This piece joins a robot's forearm to the reducer that rolls it, 1,500 a year. Datum: the reducer's output face, z toward the forearm.

- **Reducer:** output Ø62, eight M4 threads, 6 deep, on Ø46. A fast Ø26 shaft stands 1 proud in the middle.
- **Hardened steel ring**, 70 × 80 × 25, sits round the piece from z = 31 to 56. A ball bearing and a lip seal run on it. It must stay tight when warm.
- **Housing** ends at z = 55, Ø126.
- **Forearm:** face at z = 69, bore Ø70 × 6 deep, six M5 screws on Ø113 from 30°, a Ø4 dowel at radius 50, at 0°.
- **Cable liner:** Ø19.5 through the middle, flange Ø38 × 3, three M3 on Ø28.

Bending reaches 412 N m at most and twist 50 N m. The roll axis needs a slot for a 6 mm zeroing key in the rim, at 180°, where the housing has its own. Splashes reach the outside.

The piece rides far out on the arm and is loaded in bending, so it is turned from 7075-T6. Its weakest ring, the neck of Ø69 outside and Ø60 inside, has a section modulus of 13,800 mm³. The full 412 N m gives 30 MPa there, even if the bearing carries nothing.

It is a deep cup. A 10.5 mm web at the bottom takes the eight M4 screws into the reducer, and the Ø60 well lets a key reach them. A Ø27.5 relief, 2 mm deep, clears the fast shaft.

The ring's seat is Ø70.06, so the warmed ring shrinks on with 0.06 mm. The neck behind it is smaller, so only 25 mm needs a close fit.

The Ø126 flange, 13 mm thick, starts 1 mm clear of the housing and holds the forearm's threads. A 4 mm spigot centres the forearm. The dowel hole sets its angle, and the key slot lies in the rim. Black anodising protects the outside, with the fits masked.

The part in FreeCAD (millimetres):

```python
"""Collar."""

import math
import FreeCAD as App
import Part
from FreeCAD import Vector


def polar(radius, angle):
    return radius * math.cos(math.radians(angle)), radius * math.sin(math.radians(angle))


def ring(pcd, count, start=0):
    return [polar(pcd / 2, start + 360 * k / count) for k in range(count)]


LEAD = 0.6
FIT = 0.03
SHRINK = 0.06
PITCH = {3: 0.5, 4: 0.7, 5: 0.8, 6: 1, 8: 1.25, 10: 1.5, 12: 1.75, 14: 2}
CLEAR = {3: 3.4, 4: 4.5, 5: 5.5, 6: 6.6, 8: 9, 10: 11, 14: 15.5}
ZERO_SLOT, ZERO_SLOT_L = 6, 6  # at an axis's zero a straight 6 mm key (DIN 6885) lies in both slots, on one floor
WRIST_PIN = (4, 10)
REGISTER = 4
W20_SHAFT = 26
W20_OUT_SCREWS = ring(46, 8)
NOSE_R = 63
J4_ZERO = (60, 180)
COLLAR_HUB_L = 56
COLLAR_T = 13
COLLAR_SPIGOT = 70
COLLAR_WELL = 60
COLLAR_WEB = 10.5
SLEEVE_BORE, SLEEVE_L, COLLAR_NECK = 70, 25, 69  # a hardened and ground inner ring IR 70 x 80 x 25 is the seal's track and the bearing's seat
LINER_D = 19.6
LINER_SCREWS = ring(28, 3)
ROOT_SCREWS = ring(113, 6, 30)
ROOT_PIN = (50, 0)


def turned(profile):
    """A profile of points (radius, height), revolved about the Z axis."""
    points = [Vector(r, 0, h) for r, h in profile]
    face = Part.Face(Part.makePolygon(points + points[:1]))
    return face.revolve(Vector(0, 0, 0), Vector(0, 0, 1), 360)


def drill_size(d, depth, pitch=0, reamed=False):
    """Diameter and full depth of the drill that goes first."""
    if pitch:
        return round(d - pitch + 0.01, 1), depth + 2 * pitch
    return (d - 0.2, depth + 1) if reamed else (d, depth)


def holes(z, points, d, depth, pitch=0, reamed=False):
    """Holes below the height z. With a pitch they are tapped, and depth is that of the thread."""
    drill, full = drill_size(d, depth, pitch, reamed)
    step = [(drill / 2, -depth), (d / 2, -depth)] if drill < d else []
    hole = turned([(0, -full - 0.3 * drill), (drill / 2, -full), *step, (d / 2, 1), (0, 1)])
    return [hole.translated(Vector(x, y, z)) for x, y in points]


def tapped(z, points, m, depth):
    return holes(z, points, m, depth, PITCH[m])


def zero_slot(z, floor, angle, reach=24):
    """A slot in the rim of a joint's face, open outward. Its flanks are straight from the radius floor; its rounded end lies 2.8 deeper."""
    slot = Part.makeBox(reach + 2.8, ZERO_SLOT, ZERO_SLOT_L + 1, Vector(floor - 2.8, -ZERO_SLOT / 2, z - 1))
    slot = slot.makeFillet(2.8, [e for e in slot.Edges if e.BoundBox.ZLength > 1])
    # the face looks down, so its angles run clockwise seen from above
    return slot.rotated(Vector(0, 0, 0), Vector(0, 0, 1), -angle)


def pin_hole(z, at, pin):
    return holes(z, [at], pin[0], pin[1] / 2 + 0.5, reamed=True)


def collar_profile():
    hub, neck, face, spigot, bore = (SLEEVE_BORE + SHRINK) / 2, COLLAR_NECK / 2, COLLAR_HUB_L + COLLAR_T, (COLLAR_SPIGOT - FIT) / 2, LINER_D / 2
    relief, journal = W20_SHAFT / 2 + 0.75, COLLAR_HUB_L - SLEEVE_L
    return [(relief, 0), (neck - 1, 0), (neck, 1), (neck, journal - 3), (hub, journal), (hub, COLLAR_HUB_L), (NOSE_R - LEAD, COLLAR_HUB_L), (NOSE_R, COLLAR_HUB_L + LEAD), (NOSE_R, face - LEAD), (NOSE_R - LEAD, face),
            (spigot, face), (spigot, face + REGISTER - LEAD), (spigot - LEAD, face + REGISTER), (COLLAR_WELL / 2, face + REGISTER), (COLLAR_WELL / 2, COLLAR_WEB), (bore + LEAD, COLLAR_WEB), (bore, COLLAR_WEB - LEAD), (bore, 2), (relief, 2)]


COLLAR_CUTS = [
    zero_slot(COLLAR_HUB_L, *J4_ZERO, 10),
    *tapped(COLLAR_HUB_L + COLLAR_T, ROOT_SCREWS, 5, COLLAR_T + 2),  # forearm screws
    *holes(COLLAR_WEB, W20_OUT_SCREWS, CLEAR[4], COLLAR_WEB + 0.5),  # output screws
    *tapped(COLLAR_WEB, LINER_SCREWS, 3, 6),  # liner screws
    *pin_hole(COLLAR_HUB_L + COLLAR_T, ROOT_PIN, WRIST_PIN),
]

collar = turned(collar_profile()).cut(COLLAR_CUTS)

result = collar
Part.show(result)
```
